Under a track unit's bottom tube hangs a plastic guide that carries the belt over obstacles. The tube, 50.8 mm round, runs level and then bends up rearward to 35°, with a centre-line radius of 150 mm. The guide climbs at only 14°, so behind the bend it has nothing to hang on. Fill that gap.

Call the point where the tube's two straight axes cross A. The guide's line starts on the level axis 29 mm ahead of A and rises at 14°. The guide's upper face is a hollow of 25.4 mm radius about that line. Below, the belt bears on its two rails, centred 11.5 mm either side of its middle. Along the guide's line, from its start, M6 screws come from below at 120 and 168 mm, and the guide ends at 216 mm. The screws go into rivet nuts for 9 mm holes, with 10 mm heads.

An obstacle can push up with 3,000 N anywhere on the guide. Mud and ice get everywhere. 3,000 a year.

The gap is a wedge, so I make a trough that deepens rearward: a half-round floor of 25.4 mm outside radius for the guide's hollow, and two upright walls that rise to the tube. It is laser cut from 2.66 mm S355 sheet, rolled, drilled, welded to the tube and powder coated.

The walls' inner faces stand 45.5 mm apart. They touch the tube 11.4 mm below its axis, where it is just that wide, and leave a corner outside for the weld. The trough runs from 55 to 216 mm, so both screws have metal round them. Behind 74 mm the upper edges are one straight cut. Ahead of that they follow the tube's bend down into the floor's curve; at the front end the floor clears the tube by 1.2 mm. Water leaves by that gap, and mud that blocks it is hosed out from the open rear end.

If 3,000 N lands on only 30 mm of length, the walls see 3,000 / (2 × 2.66 × 30) = 19 MPa. The floor bends, and sees far more. It is worst off at the rear end, where the walls are tallest and the guide's rails stand closer together. The rails press it there with 1,500 N each, 13.7 mm inside the middle of each wall; the welds keep the walls from spreading, with 134 N at 75 mm above the rails' seats. That leaves 1,500 × 13.7 − 134 × 75 = 10,500 N·mm on 30 × 2.66² / 6 = 35.4 mm³, or 297 MPa. S355 yields at 355 MPa, so the floor holds.

The screws alone would let the trough stop at 186 mm, 30 mm short of the guide's end. But 3,000 N in the middle of that overhang would bend the guide with 3,000 × 15 = 45,000 N·mm, on a section of about 700 mm³: 64 MPa, where its HDPE yields near 25 MPa. So the trough runs on to the guide's end at 216 mm.

The front end is set by the guide too. The guide leaves the tube at about 18 mm, where the bend passes 14°. A trough with straight edges only, from 86 mm, would let it hang free for 68 mm. 3,000 N on 30 mm in the middle of those 68 mm would bend it with 3,000 × (68 / 4 − 30 / 8) = 39,750 N·mm if its ends are free, or 57 MPa; with its ends held fast it would still see 34 MPa. So the trough begins at 55 mm. That leaves 37 mm free, with 3,000 × (37 / 4 − 30 / 8) = 16,500 N·mm, or 24 MPa, and less as the screws hold the guide's ends. The two 9 mm holes are countersunk to 11 mm so that the rivet nuts' heads sit below the surface and the guide lies flat.

The part in CadQuery (millimetres):

```python
"""Rear keel: the trough between guide and tube. x runs rearward along the guide's line from its start, z upward and square to it."""

from math import cos, radians, sin, tan
import cadquery as cq

TUBE_D = 50.8
BEND_R = 150
REAR_SLOPE = 35
SHEET = 2.66
KEEL_SLOPE, KEEL_EDGE, KEEL = 14, 11.4, (55, 216)  # the guide's slope; the upper edges' depth under the tube's axis; the keel's ends, from the start of the guide's line
BEND_EDGE = (-14, -12, -10, -8, -6, -4, -1.6)  # heights of the upper edges where they follow the tube's bend, from the front end to 74 mm
KEEL_SCREWS = (120, 168)
RIVET_NUT, RIVET_SINK = (9, 10, 13), 0.5  # body, head, length as set; its head lies under the curve of the keel's floor


def polar(r, angle):
    return r * cos(radians(angle)), r * sin(radians(angle))


TUBE_R = TUBE_D / 2
GUIDE_LEAD = BEND_R * (tan(radians(REAR_SLOPE / 2)) - tan(radians(KEEL_SLOPE / 2)))  # the guide follows the tube into the bend


def keel_edge(start, slope):
    """The rear end of a keel's upper edges, which touch the bottom tube, as (along, height)."""
    lean, x = radians(slope - KEEL_SLOPE), KEEL[1]
    return x, start[1] + (x - start[0]) * tan(lean) - KEEL_EDGE / cos(lean)


def bend_edge(height):
    """Where the keel's inner face meets the tube's bend at that height, as (along, height)."""
    r = BEND_R + (TUBE_R**2 - (TUBE_R - SHEET) ** 2 + height**2) ** 0.5  # from the bend's centre
    return BEND_R * tan(radians(KEEL_SLOPE / 2)) + (r**2 - (BEND_R - height) ** 2) ** 0.5, height


x0 = KEEL[0]
x1, h1 = keel_edge(polar(GUIDE_LEAD, -KEEL_SLOPE), REAR_SLOPE)
front = [bend_edge(height) for height in BEND_EDGE]
inner_r = TUBE_R - SHEET

keel = (
    cq.Workplane("YZ", origin=(x0, 0, 0))
    .moveTo(-TUBE_R, h1)
    .lineTo(-TUBE_R, 0)
    .threePointArc((0, -TUBE_R), (TUBE_R, 0))
    .lineTo(TUBE_R, h1)
    .lineTo(inner_r, h1)
    .lineTo(inner_r, 0)
    .threePointArc((0, -inner_r), (-inner_r, 0))
    .lineTo(-inner_r, h1)
    .close()
    .extrude(x1 - x0)
)

# cut the upper edges: along the tube's bend at the front, then straight
above = (
    cq.Workplane("XZ")
    .moveTo(*front[0])
    .spline(front[1:], includeCurrent=True)
    .lineTo(x1, h1)
    .lineTo(front[0][0], h1)
    .close()
    .extrude(TUBE_D, both=True)
)
keel = keel.cut(above)

# rivet nut holes, sunk from below
underside = cq.Workplane(cq.Plane(origin=(0, 0, -TUBE_R), xDir=(1, 0, 0), normal=(0, 0, -1)))
keel = (
    keel.copyWorkplane(underside)
    .pushPoints([(at, 0) for at in KEEL_SCREWS])
    .cskHole(RIVET_NUT[0], RIVET_NUT[1] + 2 * RIVET_SINK, 90, depth=8)
)

result = keel
```
